Design the fixed post on which a rover's 1.9 kg camera head pans. Heights are from the shelf's top, on the pan axis.

Below: the shelf has a recess of 54.1 mm, 2 mm deep, a 24 mm through hole, and four holes for M4 screws from beneath on a 45 mm circle. Inside: a gearmotor, 22 mm across and 48 long, with a 14 mm pilot and three M2 screws on a 19 mm circle. Its flat tang runs from 5 to 13 mm beyond its face and must enter a slot that spans +32 to +40. Above that, two 20 × 32 × 7 bearings are stacked from +35. A retainer with four M2 screws on a 38 mm circle clamps them from +50.

A screw turning with the head at 26.5 mm radius reaches down to +45, and must meet a fixed stop at the rear under 1 N m. Otherwise stay within 22.5 mm radius there. Dusty; three a year.

Bearings, motor pilot and foot must share one axis, so I turn the neck from 6061-T6 bar.

The foot is a 54 mm flange, 6 mm thick, sunk 2 mm into the recess to centre it and threaded for the four M4 screws. A 28 mm post rises from it around the motor, with a 2.75 mm wall and a 2 mm fillet at its root, where bending peaks.

The motor bolts to a 3 mm web whose underside is at +26. That puts its tang at +31 to +39, in the spindle's slot. Above, a 32 mm bore from +35 to +50 takes both bearings on a 29 mm shoulder. The body round them is 44 mm across, which leaves 6 mm of wall for the retainer's threads and clears the turning screw.

The stop is a 4 mm pin pressed 4.8 mm into the rear at +46.5. Its hole ends before the bearing bore. Two shallow grooves and three flutes mark the body.

The part in FreeCAD (millimetres):

```python
"""Neck, about the pan axis. z is up from the floor, so the shelf's top lies at z = 695; +y is the rear."""

import math
import FreeCAD as App
import Part
from FreeCAD import Vector

PITCH = {2: 0.4, 2.5: 0.45, 3: 0.5, 4: 0.7, 5: 0.8, 6: 1, 8: 1.25}
CLEAR = {2: 2.4, 2.5: 2.9, 3: 3.4, 4: 4.5, 5: 5.5}
LEAD_IN = 0.5
PIN_PRESS = 0.02
SHELF_Z = 681
SHELF_T = 14
SHELF_TOP = SHELF_Z + SHELF_T
NECK_FLANGE, NECK_SUNK, NECK_FLANGE_T, NECK_PCD, NECK_POST = 54, 2, 6, 45, 28
NECK_BODY, NECK_BODY_Z, NECK_RING_Z, NECK_TOP = 44, 716, 739, 745
NECK_GROOVE = (729, 731)
NECK_BLEND = 2
NECK_FLUTE = 6
NECK_FLUTE_R = 23.5
RETAINER_SCREW_R = 19
PAN_MOTOR = (22, 48)
PAN_MOTOR_Z = 721
PAN_PILOT = 14
PAN_SCREW_R = 9.5
PAN_WEB = 3
PAN_BEARING, PAN_BEARING_Z = (20, 32, 7), 730  # 6804
PAN_PIN = (4, 20, 4.8)
PAN_PIN_Z = 741.5


def sin(a):
    return math.sin(math.radians(a))


def cos(a):
    return math.cos(math.radians(a))


def tan(a):
    return math.tan(math.radians(a))


def polar(r, a):
    return r * cos(a), r * sin(a)


def around(r, count, start=0):
    return [polar(r, start + 360 * k / count) for k in range(count)]


Y = Vector(0, 1, 0)
Z = Vector(0, 0, 1)


def on(z, points):
    return [Vector(x, y, z) for x, y in points]


def section(steps):
    """Half section for a revolve, through (diameter, z) or (diameter, z, chamfer)."""
    corners = [Vector(p[0] / 2, 0, p[1]) for p in steps]
    points = []
    for i, p in enumerate(steps):
        if len(p) > 2:
            for neighbour in (corners[i - 1], corners[(i + 1) % len(corners)]):
                way = neighbour - corners[i]
                points.append(corners[i] + way * (p[2] / way.Length))
        else:
            points.append(corners[i])
    return Part.Face(Part.makePolygon(points + [points[0]]))


def drill(d, depth, places, out=Z, point=False):
    """Holes that go in from each place, against out."""
    holes = [Part.makeCylinder(d / 2, depth, p, -out) for p in places]
    if point:
        holes += [Part.makeCone(d / 2, 0, d / 2 / tan(59), p - out * depth, -out) for p in places]
    return holes


def post(d, low, high, points=((0, 0),)):
    return [Part.makeCylinder(d / 2, high - low, p) for p in on(low, points)]


NECK_SCREWS = around(NECK_PCD / 2, 4, 45)
PAN_SCREWS = around(PAN_SCREW_R, 3, 90)
RETAINER_SCREWS = around(RETAINER_SCREW_R, 4, 45)
NECK_FLUTES = [polar(NECK_FLUTE_R, a) for a in (0, 180, 270)]

foot, bore, web = SHELF_TOP - NECK_SUNK, PAN_BEARING[1], PAN_MOTOR_Z + PAN_WEB
neck = section([(PAN_MOTOR[0] + 0.5, foot, LEAD_IN), (NECK_FLANGE, foot, LEAD_IN), (NECK_FLANGE, foot + NECK_FLANGE_T), (NECK_POST, foot + NECK_FLANGE_T), (NECK_POST, NECK_BODY_Z), (NECK_BODY, NECK_BODY_Z),
                (NECK_BODY, NECK_RING_Z - 3), (NECK_BODY - 2, NECK_RING_Z - 3), (NECK_BODY - 2, NECK_RING_Z), (NECK_BODY, NECK_RING_Z), (NECK_BODY, NECK_TOP, LEAD_IN), (bore, NECK_TOP, LEAD_IN),
                (bore, PAN_BEARING_Z), (29, PAN_BEARING_Z), (29, web), (PAN_PILOT, web),
                (PAN_PILOT, PAN_MOTOR_Z), (PAN_MOTOR[0] + 0.5, PAN_MOTOR_Z)]).revolve(Vector(0, 0, 0), Z, 360)
neck = neck.makeFillet(NECK_BLEND, [e for e in neck.Edges
                                    if isinstance(e.Curve, Part.Circle)
                                    and abs(e.Curve.Radius - NECK_POST / 2) < 0.01
                                    and abs(e.CenterOfMass.z - foot - NECK_FLANGE_T) < 0.01])
groove = section([(d, z) for d, levels in ((NECK_BODY - 2, NECK_GROOVE), (NECK_BODY + 2, NECK_GROOVE[::-1])) for z in levels])
neck = neck.cut(groove.revolve(Vector(0, 0, 0), Z, 360))
neck = neck.cut(post(NECK_FLUTE, NECK_BODY_Z, NECK_TOP, NECK_FLUTES))
neck = neck.cut(drill(4, NECK_FLANGE_T, on(foot, NECK_SCREWS), -Z))
neck = neck.cut(drill(CLEAR[2], PAN_WEB, on(web, PAN_SCREWS)))

# Blind threads, drilled three pitches deeper.
neck = neck.cut(drill(2, 5, on(NECK_TOP, RETAINER_SCREWS)))
neck = neck.cut(drill(round(2 - PITCH[2], 2), 5 + 3 * PITCH[2], on(NECK_TOP, RETAINER_SCREWS), point=True))

# The pin's hole starts 1 mm outside the body.
pin = [Vector(0, NECK_BODY / 2 + 1, PAN_PIN_Z)]
neck = neck.cut(drill(PAN_PIN[0] - PIN_PRESS, PAN_PIN[2] + 1, pin, Y))
neck = neck.cut(drill(PAN_PIN[0] - 0.2, PAN_PIN[2] + 0.5 + 1, pin, Y))

result = neck.removeSplitter()
Part.show(result)
```
